A drone's tail boom, an aluminium tube 30 mm across, plugs into this part on the rear of the pod's deck and must come out again for transport. With the datum on the deck's top at the part's front end, the boom's axis is 27 mm up and its end 12 mm back; a cross-hole for a sideways M4 lock screw lies 75 mm back; the deck has holes for M4 screws from below at x ±24, 7 and 75 mm back, and 4.2 mm holes on the centre line at 9 and 90 mm; the pod is about 68 mm wide here. Ahead of the boom's end sit a 22 × 9 × 10 mm socket in a soft collar of 27 × 14 mm and two 3 mm guide pins, 7 mm apart and 10 mm below the axis. Touching down tail first bends the joint with up to 130 N·m. Build rate: 30 a year.

130 N·m decides this part. The boom slides 128 mm into a tube of 35 mm outside and 30.4 mm bore. Pressed at both ends, the bore sees at most 6 × 130,000 / (30 × 128²) = 1.6 MPa, which PA12 bears for years. Half that length would make it four times as much.

From the tube the moment goes to four M4 screws, whose pairs are 68 mm apart: 130 / 0.068 / 2 = 956 N each. So the inserts are 8 mm long (7.6 MPa in the plastic round them), in bosses 13 mm high that run out into the side walls. Two 2 mm webs tie tube to walls, one of them at the lock screw.

The rest is a 1.5 mm cover that carries on the pod's outline. Two pegs place it on the deck before the screws go in. The socket's recess is 0.1 mm larger than its collar all round, and leads pass out ahead of it. Nylon powder printing forms tube, webs and cover in one.

The part in CadQuery (millimetres):

```python
"""Boom mount. x runs to the left, y aft and z up, in the aircraft's coordinates: the datum on the deck's top lies at x = 0, y = 770, z = 150."""

import math
import cadquery as cq

GLUE = 0.1  # bond line
SLIDE = 0.4
PLY = 3  # thickness of the deck, which the pegs enter
PRINT_WALL = 1.5
PLUG_L, PLUG_W, PLUG_H = 22, 9, 10  # keyed connector at each field joint
POD_ROWS = [(208, 18, 66, 100, 108, 0, 0), (208, 31, 38, 88, 137, 0, 0.8), (230, 45, 14, 60, 176, 0, 1), (270, 55, 0, 35, 187, 0, 1), (335, 57, -2, 30, 187, 0, 1), (400, 57, -2, 30, 187, 0, 1),
            (465, 56, -2, 30, 188, 0, 1), (510, 55, 1, 30, 190, 0, 1), (545, 53, 4, 44, 192, 0, 1), (590, 51, 6, 44, 194, 0.03, 1), (660, 49, 10, 44, 196, 0.1, 1), (740, 47, 13, 44, 196, 0.35, 1),
            (798, 46, 15, 44, 196, 0.54, 1), (818, 46, 15, 44, 196, 0.56, 1), (827, 45, 16, 44, 195, 0.56, 1), (828, 37, 24, 48, 187, 0.56, 1)]
POD_LEAN_Z, POD_DRAFT = 51, 0.05
PEG_D = 4
MOUNT_PEGS = ((0, 779), (0, 860))
DECK_Z = 150
DECK_SPLIT = 770
DECK_END = 866
MOUNT_SCREW_X, MOUNT_SCREW_Y, MOUNT_INSERT, MOUNT_BOSS = 24, (777, 845), 8, (10, 13)
BOOM_Z = 177
BOOM_D = 30
BOOM_Y = 782
SOCKET_D, SOCKET_END, BOOM_LOCK_Y = 35, 910, 845
GUIDES = ((-3.5, 10), (3.5, 10))  # two pins key the end of the boom, before its plug mates and only at that end
GUIDE_D = 3
GUIDE_IN = 8
COLLAR, LEDGE = (27, 14, 5), 1.9  # the boom's sockets float in foam
LOCK_HEAD, LOCK_NUT = 19, 22  # a lock screw's seat and its insert, from the boom's axis


def slab(x0, x1, y0, y1, z0, z1):
    return cq.Workplane("XY").box(x1 - x0, y1 - y0, z1 - z0, centered=False).translate((x0, y0, z0))


def bezier(poles, t):
    n = len(poles) - 1
    return [sum(math.comb(n, i) * (1 - t) ** (n - i) * t**i * p[k] for i, p in enumerate(poles)) for k in range(len(poles[0]))]


def faired(rows, s):
    """The row at s on the cubic B-spline that these rows control."""
    k = min(int(s), len(rows) - 2)
    u = s - k
    rows = [[2 * a - b for a, b in zip(*rows[:2])], *rows, [2 * b - a for a, b in zip(*rows[-2:])]]
    weights = ((1 - u) ** 3, 3 * u**3 - 6 * u**2 + 4, -3 * u**3 + 3 * u**2 + 3 * u + 1, u**3)
    return [sum(f * v for f, v in zip(weights, column)) / 6 for column in zip(*rows[k:k + 4])]


def fair(points):
    return cq.Edge.makeSpline(points, parameters=list(range(len(points))))


LAST_ROW = len(POD_ROWS) - 1
AROUND = {"belly": 5, "side": 8}  # steps from keel to chine, and from chine to top


def pod_point(s, flank, t):
    """A point of the pod's outside: s counts the rows, t runs up its belly or its side."""
    y, w, keel, chine, top, lean, sharp = faired(POD_ROWS, s)
    poles = {"belly": [(0, keel), (0.38 * w, keel + 0.02 * w), ((1 - 0.26 * sharp) * w, chine - 0.52 * (chine - keel)), (w, chine)],
             "side": [(w, chine), (w, chine + 0.16 * (top - chine)), (0.97 * w, chine + 0.62 * (top - chine)), (0.6 * w, top - 0.035 * w), (0, top)]}
    x, z = bezier(poles[flank], t)
    return cq.Vector(x, y + lean * (z - POD_LEAN_Z) + POD_DRAFT * x * (1 - 2 * s / LAST_ROW), z)


def pod_normal(s, flank, t):
    if s in (0, LAST_ROW):  # the flat ends
        keel = pod_point(s, "belly", 0)
        return (pod_point(s, "side", 0) - keel).cross(pod_point(s, "side", 1) - keel).normalized() * (-1 if s else 1)
    return (pod_point(s + 0.01, flank, t) - pod_point(s - 0.01, flank, t)).cross(pod_point(s, flank, t + 0.01) - pod_point(s, flank, t - 0.01)).normalized()


def pod_section(s, inset):
    """Belly and side, which meet in a mitre at the chine."""
    belly, side = ([pod_point(s, flank, k / steps) - pod_normal(s, flank, k / steps) * inset for k in range(steps + 1)] for flank, steps in AROUND.items())
    below, above = pod_normal(s, "belly", 1), pod_normal(s, "side", 0)
    belly[-1] = side[0] = pod_point(s, "side", 0) - (below + above) * (inset / (1 + below.dot(above)))
    belly[0], side[-1] = (cq.Vector(0, p.y + (p.x * above.x / above.y if s in (0, LAST_ROW) else 0), p.z) for p in (belly[0], side[-1]))
    return cq.Wire.assembleEdges([fair(belly), fair(side), cq.Edge.makeLine(side[-1], belly[0])])


def pod_half(inset=0):
    """The left half of the pod, solid; its sections stand closer round chin and stern."""
    body = cq.Solid.makeLoft([pod_section(k / 6, inset) for k in range(6 * LAST_ROW + 1) if k % 2 == 0 or not 6 < k < 6 * (LAST_ROW - 1)])
    middle, *outside = sorted(body.Faces(), key=lambda face: face.BoundingBox().xmax)
    flat = cq.Face.makeFromWires(middle.outerWire())  # flat on the centre plane
    return cq.Workplane(obj=cq.Solid.makeSolid(cq.Shell.makeShell([*outside, flat])))


BOOM_PLUG = cq.Plane((0, BOOM_Y, BOOM_Z), (1, 0, 0), (0, 1, 0))  # z points into the boom


def lock_bar(d, start, end):
    """A cylinder along the lock screw, which crosses the boom."""
    return cq.Workplane("YZ", origin=(start, BOOM_LOCK_Y, BOOM_Z)).circle(d / 2).extrude(end - start)


# the left half: a shell with bosses for the screws, and ribs
(front, rear), (d, high) = MOUNT_SCREW_Y, MOUNT_BOSS
room = (
    pod_half(PRINT_WALL)
    .intersect(slab(-99, 99, DECK_SPLIT + 2, 950, DECK_Z + PRINT_WALL, 250))
    .union(slab(0, 22, DECK_SPLIT + 12, DECK_END - 8, DECK_Z - 1, DECK_Z + 3))
    .cut(slab(MOUNT_SCREW_X - d / 2, 60, DECK_SPLIT, front + d / 2, 0, DECK_Z + high))
    .cut(slab(MOUNT_SCREW_X - d / 2, 60, rear - d / 2, rear + d / 2, 0, DECK_Z + high))
)
for y in (805, BOOM_LOCK_Y):
    room = room.cut(slab(-60, 60, y - 1, y + 1, 0, 300))

mount = pod_half().intersect(slab(-99, 99, DECK_SPLIT + GLUE, 950, DECK_Z, 250)).cut(room)
screws = cq.Workplane("XY", origin=(0, 0, DECK_Z)).pushPoints([(MOUNT_SCREW_X, y) for y in MOUNT_SCREW_Y])
for bore, depth in ((5, MOUNT_INSERT), (4.3, MOUNT_INSERT + 3)):
    mount = mount.cut(screws.circle(bore / 2).extrude(depth))
mount = mount.mirror("YZ", union=True)

# the boom's socket, and the boss for its lock screw
mount = mount.union(
    cq.Workplane("XZ", origin=(0, SOCKET_END, BOOM_Z)).circle(SOCKET_D / 2).extrude(SOCKET_END - DECK_SPLIT - GLUE)
).union(lock_bar(11, -LOCK_HEAD, LOCK_NUT + 2))

# beyond the boom's front end: room for the socket in its collar, a way for its leads, and holes for the guide pins
mount = (
    mount.cut(cq.Workplane(BOOM_PLUG).circle((BOOM_D + SLIDE) / 2).extrude(200))
    .cut(cq.Workplane(BOOM_PLUG).rect(COLLAR[0] + 2 * GLUE, COLLAR[1] + 2 * GLUE).extrude(-PLUG_H).edges("|Y").fillet(3))
    .cut(cq.Workplane(BOOM_PLUG).rect(PLUG_L - 4, PLUG_W - 3).extrude(-PLUG_H - LEDGE - 1).edges("|Y").fillet(2))
    .cut(cq.Workplane(BOOM_PLUG).pushPoints(GUIDES).circle(GUIDE_D / 2 + GLUE).extrude(-GUIDE_IN))
)

# a peg hangs from the printed face, with a lead-in
peg = (
    cq.Workplane("XZ")
    .polyline([(0, 0.2 - PLY), (PEG_D / 2 - 0.5, 0.2 - PLY), (PEG_D / 2, 1 - PLY), (PEG_D / 2, 1), (0, 1)])
    .close()
    .revolve(360, (0, 0), (0, 1))
)
for x, y in MOUNT_PEGS:
    mount = mount.union(peg.translate((x, y, DECK_Z)))

# for an M4 screw that crosses the boom into an insert on the far side
for bore, start, end in ((8.2, -40, -LOCK_HEAD), (4.3, -40, 40), (5, LOCK_NUT - 6, 40), (8, LOCK_NUT, 40)):
    mount = mount.cut(lock_bar(bore, start, end))

result = mount
```
